A tracked orchard sprayer needs a tank for 200 L of copper and sulphur sprays that drains almost empty; 300 are made a year. It stands on a steel deck in a bay 553 mm long, under an outline 884 mm wide and 625 mm high with 240 mm shoulders, and from 74 mm right of the centre line outward a shelf lifts it by 158 mm. From the bay's front, the centre line and the deck, the neighbours are: M8 bolts from below at 195 and 475 mm, 270 mm left and 20 mm right; a deck opening of 162 × 112 mm centred at 295 mm, 70 mm left; a lid ring for a 320 mm hole with six M5 screws on 180 mm radius, centred at 309 mm; and 28 mm weld-in fittings for suction and drain at the lowest point, for return in front, 395 mm right and 235 mm up, and for a jet behind, 225 mm left and 35 mm up.

HDPE withstands the sprays, and rotomoulding makes a closed, stepped body of this size with a modest mould. Moulding scatter of 1% is 5 mm in length, so the tank is 543 mm long in its 553 mm bay.

The walls are 6 mm. Flat end walls of this size would bulge against the neighbours, so five flutes, 30 mm deep, stiffen each. They run up from the floor and end in domes, which the mould can release.

Up to 527 mm above the deck the section is 0.391 m², and over 531 mm inside that holds 208 L. The flutes take 8 L, which leaves 200 L, with 92 mm above for foam. Eight ticks on the left mark every 25 L.

A sump of 140 × 90 mm, 45 mm deep with 5 degrees of draft, passes through the deck's opening and holds suction and drain. The bolts enter closed brass inserts, moulded in under domes of wall, so no bolt hole can leak.

The part in build123d (millimetres):

```python
"""Tank. x runs backward, y to the right from the centre line and z up; the bay's front is at x = -555 and the deck at z = 405."""

import math
from build123d import *

HALF = 442  # half the outline's width
DECK_Z = 405
BAY_FRONT = -555
BAY_END = -2
TANK_FRONT, TANK_END = BAY_FRONT + 6, BAY_END - 4  # room in its bay for the moulding's scatter of 1% and for its warming
ROOF = 1030
ARCH_R = 240
TANK_WALL = 6
TANK_EDGE = 12
TUNNEL_Y = 70
TUNNEL_Z = 563
LID_X = -246
LID_HOLE = 320
LID_SCREW_R = 180
TANK_BOLTS = [(x, y) for x in (-360, -80) for y in (-270, 20)]
INSERT = (14, 16)
FLUTE_Y, FLUTE_R, FLUTE_DEEP, FLUTE_TOP = (-300, -150, 0, 150, 300), 45, 30, 850  # they stiffen the end walls
SUMP_AT, SUMP, SUMP_DRAFT, SUMP_PORT = (-260, -70), (140, 90, 45), 5, 26
LEVELS, TICK, TICK_X = (508, 591, 647, 704, 760, 817, 874, 932), (48, 2, 0.6), -501  # a tick for each 25 L
FITTING_D = 28
AGITATOR, RETURN = (-225, 440), (395, 640)  # in the tank's rear and front walls
SIDES = (-1, 1)
X, Y, Z = Vector(1, 0, 0), Vector(0, 1, 0), Vector(0, 0, 1)


def sin(a):
    return math.sin(math.radians(a))


def cos(a):
    return math.cos(math.radians(a))


def tan(a):
    return math.tan(math.radians(a))


def at(x, y, z, way=Z, across=None):
    """The place at x, y, z whose own z points along way and whose own x along across."""
    return Location(Plane((x, y, z), x_dir=across or (Y if abs(way.X) > 0.9 else X), z_dir=way))


def straight(a, b):
    return [Edge.make_line(a, b)] if (b - a).length > 1e-4 else []


def corners(points, off=0.0):
    """Edges beside the line through (x, y) or (x, y, radius), off to its left."""
    p = [Vector(*q[:2]) for q in points]
    ways = [(b - a).normalized() for a, b in zip(p, p[1:])]
    edges, last = [], p[0] + Z.cross(ways[0]) * off
    for k in range(1, len(p) - 1):
        a, b, r = ways[k - 1], ways[k], points[k][2]
        turn = math.copysign(1, a.cross(b).Z)
        centre = p[k] - a * r * tan(a.get_angle(b) / 2) + Z.cross(a) * r * turn
        arc = [centre - Z.cross(w) * (r * turn - off) for w in (a, (a + b).normalized(), b)]
        edges += straight(last, arc[0]) + [Edge.make_three_point_arc(*arc)]
        last = arc[2]
    return edges + straight(last, p[-1] + Z.cross(ways[-1]) * off)


def bolt_circle(r, count, d, first=45):
    return [(r * cos(first + k * 360 / count), r * sin(first + k * 360 / count), d) for k in range(count)]


def block(x0, x1, y0, y1, z0, z1, r=0):
    box = Solid.make_box(x1 - x0, y1 - y0, z1 - z0, Plane((x0, y0, z0)))
    return box.fillet(r, box.edges()) if r else box


def peg(place, d, length):
    return Solid.make_cylinder(d / 2, length, Plane(place))


def pair(centre, dx=0, dy=0):
    return [(centre[0] + s * dx, centre[1] + s * dy) for s in SIDES]


def arch_line(inset, low=DECK_Z):
    return [(inset - HALF, low), (inset - HALF, ROOF - inset, ARCH_R - inset), (HALF - inset, ROOF - inset, ARCH_R - inset), (HALF - inset, low)]


def insert_room(grow=0.0):
    """A domed insert, or grown by the wall that closes over it."""
    r, high = INSERT[0] / 2 + grow, INSERT[1]
    with BuildPart(mode=Mode.PRIVATE) as room:
        with BuildSketch(Plane.XZ):
            with BuildLine():
                Polyline((0, high + r), (0, 0), (r, 0), (r, high))
                RadiusArc((r, high), (0, high + r), -r)
            make_face()
        revolve(axis=Axis.Z)
    return room.part


FLUTES = [at(x + s * (FLUTE_R - FLUTE_DEEP), y, FLUTE_TOP, Z, X * s) for x, s in zip((TANK_FRONT, TANK_END), SIDES) for y in FLUTE_Y]


def flute(r):
    """Runs from under the floor up to its domed end."""
    low = DECK_Z - FLUTE_TOP - 20
    with BuildPart(mode=Mode.PRIVATE) as hollow:
        with BuildSketch(Plane.XZ):
            with BuildLine():
                Polyline((0, r), (0, low), (r, low), (r, 0))
                RadiusArc((r, 0), (0, r), -r)
            make_face()
        revolve(axis=Axis.Z)
    return hollow.part


def tank_body(inset=0.0):
    r, y, floor, roof = TANK_EDGE + 1 - inset, TUNNEL_Y - inset, DECK_Z + inset, TUNNEL_Z + inset
    arch, (long, wide, deep) = arch_line(inset), SUMP
    line = [(0, floor), (inset - HALF, floor, r), arch[1], arch[2], (HALF - inset, roof, r), (y, roof, 10 + inset), (y, floor, r), (0, floor)]
    with BuildPart() as body:
        with BuildSketch(Plane.YZ.offset(TANK_FRONT + inset)):
            add(Face(Wire(corners(line))))
        extrude(amount=TANK_END - TANK_FRONT - 2 * inset, dir=X)
        add([place * flute(FLUTE_R + inset) for place in FLUTES], mode=Mode.SUBTRACT)
        ends = body.edges().filter_by(lambda e: min(e.bounding_box().max.X - TANK_FRONT, TANK_END - e.bounding_box().min.X) < FLUTE_DEEP + inset + 1)
        fillet([e for e in ends if e.geom_type != GeomType.CIRCLE or abs(e.center().Z - FLUTE_TOP) > 0.1], TANK_EDGE - inset)
        with BuildSketch(Plane.XY.offset(floor)):
            with Locations(SUMP_AT):
                RectangleRounded(long - 2 * inset, wide - 2 * inset, 35 - inset)
        extrude(amount=-deep, taper=SUMP_DRAFT)
        fillet(body.edges().group_by(Axis.Z)[0], TANK_EDGE - inset)
        fillet(body.faces().filter_by(Plane.XY).sort_by(Axis.Z)[1].inner_wires().edges(), 4 + inset)
        add([insert_room(inset).moved(Pos(*p, DECK_Z)) for p in TANK_BOLTS], mode=Mode.SUBTRACT)
        if inset:
            fillet([e for e in body.edges().filter_by(GeomType.CIRCLE) if abs(e.radius - INSERT[0] / 2 - inset) < 0.01 and abs(e.center().Z - floor) < 0.01], 2.5)
        else:
            add([level_tick(z) for z in LEVELS], mode=Mode.SUBTRACT)
    return body.part


def on_arch(x, lean):
    """The place on the tank's right shoulder whose z stands square to it, leaning so far from upright; a negative lean is on the left."""
    way = Vector(0, sin(lean), cos(lean))
    return at(*(Vector(x, math.copysign(HALF - ARCH_R, lean), ROOF - ARCH_R) + way * ARCH_R), way)


def level_tick(z):
    long, wide, deep = TICK
    over = z - ROOF + ARCH_R
    place = on_arch(TICK_X, -math.degrees(math.acos(over / ARCH_R))) if over > 0 else at(TICK_X, -HALF, z, -Y)
    return place * block(-long / 2, long / 2, -wide / 2, wide / 2, -deep, 1)


LID_SCREWS = [(LID_X + x, y) for x, y, _ in bolt_circle(LID_SCREW_R, 6, 0, 30)]
FITTINGS = [*[at(*p, DECK_Z - SUMP[2], -Z) for p in pair(SUMP_AT, dx=SUMP_PORT)], at(TANK_FRONT, *RETURN, -X)]  # drain, suction, return
AGITATOR_AT = at(TANK_END, *AGITATOR, X)

with BuildPart() as tank:
    add(tank_body())
    add(tank_body(TANK_WALL), mode=Mode.SUBTRACT)
    cuts = [(at(LID_X, 0, ROOF), LID_HOLE), *[(at(*p, ROOF), 5.5) for p in LID_SCREWS], *[(p, FITTING_D) for p in (*FITTINGS, AGITATOR_AT)]]
    add([peg(place * Pos(0, 0, -TANK_WALL - 1), d, TANK_WALL + 2) for place, d in cuts], mode=Mode.SUBTRACT)

result = tank.part
```
